- One at each end of a steering servo, joining its flange to an upright chassis wall. 100,000 a year.
- Datum: axis of the wall's screw hole, level with the servo's middle plane; x toward the wall, z up.
- Wall: face at x 10.1, one countersunk hole for a 4-40 screw along x.
- Flange: underside at z 9, 2.5 mm thick, two 4.4 mm slotted holes at x ±5, y 0.
- Servo case: its end wall is 3.8 mm away in y. Its side, between the two blocks, widens downward and reaches x 10.2 at z -14.
- Worst load, with the steering stalled at full lock: 12 N up or down, 13 N along the wall and 6 N away from it.
- Vibration, crash knocks, -10 to 60 °C. Owners take the servo out now and then.

The loads are small, but the screws come from two directions at right angles. A 5.8 mm post lies along x for the wall screw, and two 5.7 mm bosses rise from it to the flange, joined by a 2.4 mm web. The post leaves 0.9 mm to the servo's end wall. A post that ends at x 10.1, the brief's wall face, is too short toward the chassis: the servo's side stands 0.1 mm past it, so a flat wall meets the case before the post seats. The post therefore ends at x 10.5, which sets the servo 0.4 mm further from the wall and leaves 0.3 mm between them. The flange's 4.4 mm holes let the servo slide almost 0.8 mm either way on its 2.84 mm screws, so these are tightened last, with the case held clear of the wall.

Glass-filled nylon takes knocks and lets 4-40 screws form their own thread, so there are no inserts or nuts. The pilots are 2.3 mm at the mouth. A 9.5 mm screw, less the flange and a 0.5 mm washer, bites 6.5 mm, or 2.3 diameters.

The flange pilots stop about 0.8 mm above the wall screw's hole, so the screws cannot meet. That hole is 15.5 mm deep, with a chamfered mouth.

The mould parts on the post's axis. The bosses draw upward with their draft, and a single slide along x forms the long hole.

The model, in FreeCAD:

```python
"""Mounting block. A post for the chassis screw along x, with two bosses that rise to the flange; z = 0 is the post's axis."""

import math
import FreeCAD as App
import Part
from FreeCAD import Vector

DRAFT = 0.6
FLANGE_Z = 27
FLANGE_T = 2.5
MOUNT_X = 5
UNC_PILOT_D = 2.3
POST_D, POST_Z, POST_END, POST_MOUTH_D = 5.8, 18, 10.5, 3.3  # the post ends 0.3 past the servo's side
POST_HOLE_DEPTH, BLOCK_BOSS_D, BLOCK_WEB_T = 15.5, 5.7, 2.4
MOUNT_SCREW_L = 9.5
WASHER_T = 0.5


def slope(height, angle=DRAFT):
    return height * math.tan(math.radians(angle))


rise, pilot_depth = FLANGE_Z - POST_Z, MOUNT_SCREW_L - FLANGE_T - WASHER_T + 0.6
tip = Vector(-MOUNT_X - POST_D / 2, 0, 0)
shoulder = Vector(-MOUNT_X, POST_D / 2, 0)
on_arc = Vector(-MOUNT_X - POST_D / 2 * math.cos(math.pi / 4), POST_D / 2 * math.sin(math.pi / 4), 0)
outline = Part.makePolygon([tip, Vector(POST_END, 0, 0), Vector(POST_END, POST_D / 2, 0), shoulder])
profile = Part.Wire(outline.Edges + [Part.Arc(shoulder, on_arc, tip).toShape()])
post = Part.Face(profile).revolve(Vector(0, 0, 0), Vector(1, 0, 0), 360)

# Bosses, web and pilot holes
bosses = [
    Part.makeCone(BLOCK_BOSS_D / 2, BLOCK_BOSS_D / 2 - slope(rise), rise, Vector(x, 0, 0))
    for x in (MOUNT_X, -MOUNT_X)
]
web_foot, web_top = BLOCK_WEB_T / 2, BLOCK_WEB_T / 2 - slope(rise)
web_profile = Part.makePolygon([
    Vector(-MOUNT_X, -web_foot, 0),
    Vector(-MOUNT_X, web_foot, 0),
    Vector(-MOUNT_X, web_top, rise),
    Vector(-MOUNT_X, -web_top, rise),
    Vector(-MOUNT_X, -web_foot, 0),
])
web = Part.Face(web_profile).extrude(Vector(2 * MOUNT_X, 0, 0))
block = post.multiFuse(bosses + [web]).removeSplitter()

for x in (MOUNT_X, -MOUNT_X):
    block = block.cut(Part.makeCone(UNC_PILOT_D / 2, UNC_PILOT_D / 2 - slope(pilot_depth), pilot_depth,
                                    Vector(x, 0, rise), Vector(0, 0, -1)))
block = block.cut(Part.makeCone(UNC_PILOT_D / 2, UNC_PILOT_D / 2 - slope(POST_HOLE_DEPTH), POST_HOLE_DEPTH,
                                Vector(POST_END, 0, 0), Vector(-1, 0, 0)))
mouth = [
    e for e in block.Edges
    if all(abs(v.X - POST_END) < 0.001 for v in e.Vertexes)
    and e.Length < math.pi * POST_MOUTH_D
]
block = block.makeChamfer((POST_MOUTH_D - UNC_PILOT_D) / 2, mouth)

result = block
Part.show(result)
```
